Sensor electronics ride on a robot's turning column in an aluminium box, and this part closes the box against coolant and chips to IP65. The rim is 100 by 125 mm outside, with 6 mm corners and walls 5 mm thick. Four M4 threads lie 44 and 56.5 mm from its centre, in the corners. A foam gasket covers the rim. Technicians take the part off to reach the plugs beneath; nothing inside rises above the rim. The need is 50 a year.

Nothing rises above the rim, so the lid can be flat and needs no forming tool. I cut it by laser from DC01 steel sheet.

At 2 mm it is stiff enough to press soft foam between screws that are 88 and 113 mm apart. A harder gasket would call for more screws or a thicker lid. Its outline matches the box, 100 by 125 mm with 6 mm corners, so no edge stands out to catch a sleeve or hold chips. Four 4.5 mm holes take the M4 screws and leave 3.75 mm of sheet to the nearest edge.

After cutting it is tumbled, because hands hold it by its edges, and then powder coated against coolant.

CAD program (FreeCAD, mm):

```python
"""Converter lid."""

import FreeCAD as App
import Part
from FreeCAD import Vector

CLEARANCE = {3: 3.4, 4: 4.5, 5: 5.5, 6: 6.6, 8: 9, 10: 11, 12: 13.5, 16: 17.5}


def corners(u, v):
    return [(a * u, b * v) for a, b in ((1, 1), (-1, 1), (-1, -1), (1, -1))]


LID_R = 6

BOX = (100, 125, 84)
LID_T = 2
LID_SCREWS = corners(44, 56.5)

lid = Part.makeBox(BOX[0], BOX[1], LID_T, Vector(-BOX[0] / 2, -BOX[1] / 2, 0))
upright = [e for e in lid.Edges if e.BoundBox.ZLength > LID_T / 2]
lid = lid.makeFillet(LID_R, upright)

holes = [Part.makeCylinder(CLEARANCE[4] / 2, LID_T + 2, Vector(x, y, -1)) for x, y in LID_SCREWS]

result = lid.cut(holes)
Part.show(result)
```
